- Job: hold a 7 kg battery down on the floor plate of an indoor mobile robot, and let a fitter take it out from above.
- Datum: centre of the battery's underside, on the plate; y runs across the robot.
- The battery has a channel 40.4 mm wide over its top and sides. In the channel the case is 249.6 mm across y and 102.8 mm high, with bevelled top corners.
- A 3 mm foam strip lies on top in the channel and should be squeezed by about 0.8 mm.
- The plate has four M5 threads, at x ±10, y ±140.
- The plate is free out to y ±155.
- Bumps can throw the battery up with 70 N.
- Dry indoor air; 40 needed a year.

One bent strip does the job: over the top, down both sides and out into two feet. It is laser-cut from 2 mm S235 with its holes and folded four times, so it needs no tool of its own.

The strip is 40 mm wide, which leaves 0.2 mm a side in the channel, so its edges also keep the battery from sliding fore and aft. The inside is 250 mm wide and 105 mm high. That leaves 2.2 mm for the 3 mm foam, the squeeze asked for. The 2 mm inner bend radius clears the case's bevels.

The feet reach 22 mm out, to y ±147, with 5.5 mm holes over the threads. If the whole 70 N spread over the top, bending would be 70 × 250/8 = 2,190 N mm on 26.7 mm³, or 82 MPa. At the foot's holes it is 35 × 14/19.3 = 25 MPa. Both are well under 235 MPa.

The part in build123d (millimetres):

```python
"""Battery strap."""

from collections import namedtuple
from build123d import *

BATTERY_X, BATTERY = 155, (120, 250, 105)
STRAP_W, STRAP_T, STRAP_R, STRAP_FOOT = 40, 2, 2, 22
Z = Vector(0, 0, 1)
Drill = namedtuple("Drill", "at along d depth tap through sink ream", defaults=(False, True, 0, False))
PITCH = {2: 0.4, 2.5: 0.45, 3: 0.5, 4: 0.7, 5: 0.8, 6: 1, 8: 1.25, 10: 1.5, 12: 1.75}
CLEAR = {2: 2.4, 2.5: 2.9, 3: 3.4, 4: 4.5, 5: 5.5, 6: 6.6, 8: 9}


def frame(at, z=Z, x=None):
    return Location(Plane(Vector(at), x_dir=x, z_dir=z))


def corners(width, height, centre=(0, 0)):
    return [(centre[0] + i * width / 2, centre[1] + j * height / 2) for i in (-1, 1) for j in (-1, 1)]


def outline(points, radius=0.0):
    """A polygon on XY with rounded corners."""
    if sum(a[0] * b[1] - a[1] * b[0] for a, b in zip(points, [*points[1:], points[0]])) < 0:
        points = points[::-1]
    face = Face(Wire.make_polygon(points))
    return face.fillet_2d(radius, face.vertices()) if radius else face


def both_sides(points):
    return [*points, *((-x, y) for x, y in points[::-1])]


def section(points):
    """A half section (radius, z) to revolve."""
    return Plane.XZ * outline(points)


def clear(points, z, size, depth, sink=0):
    return [Drill(Vector(x, y, z), -Z, CLEAR[size], depth, sink=sink) for x, y in points]


def drill(holes):
    """Cuts holes into the part being built. A blind thread is drilled three pitches deeper."""
    cuts = []
    for h in holes:
        r = h.d / 2
        mouth = [(0, -0.2), (h.sink / 2, -0.2), (h.sink / 2, 0), (r, h.sink / 2 - r)] if h.sink else [(0, -0.2), (r, -0.2)]
        end = [(r, h.depth + 0.2), (0, h.depth + 0.2)]
        if not (h.tap or h.through):
            end = [(r, h.depth), (0, h.depth + 0.6 * r)]
        elif not h.through:
            core, deep = r - PITCH[h.d] / 2, h.depth + 3 * PITCH[h.d]
            end = [(r, h.depth), (core, h.depth), (core, deep), (0, deep + 0.6 * core)]
        cuts.append(frame(h.at, h.along) * Solid.revolve(section(mouth + end), 360, Axis.Z))
    add(cuts, mode=Mode.SUBTRACT)


STRAP_SCREWS = [(BATTERY_X + x, y) for x, y in corners(20, BATTERY[1] + 30)]
STRAP_HOLES = clear([(x - BATTERY_X, y) for x, y in STRAP_SCREWS], STRAP_T, 5, STRAP_T)

y, z, t = BATTERY[1] / 2, BATTERY[2], STRAP_T
with BuildPart() as part:
    with BuildSketch(Plane.YZ) as sketch:
        add(outline(both_sides([(y, z), (y, 0), (y + STRAP_FOOT, 0), (y + STRAP_FOOT, t), (y + t, t), (y + t, z + t)])))
        for spots, radius in (([(y, z), (y + t, t)], STRAP_R), ([(y + t, z + t), (y, 0)], STRAP_R + t)):
            fillet([v for v in sketch.vertices() if (round(abs(v.X), 3), round(v.Y, 3)) in spots], radius)
    extrude(amount=STRAP_W / 2, both=True)
    drill(STRAP_HOLES)

result = part.part
```
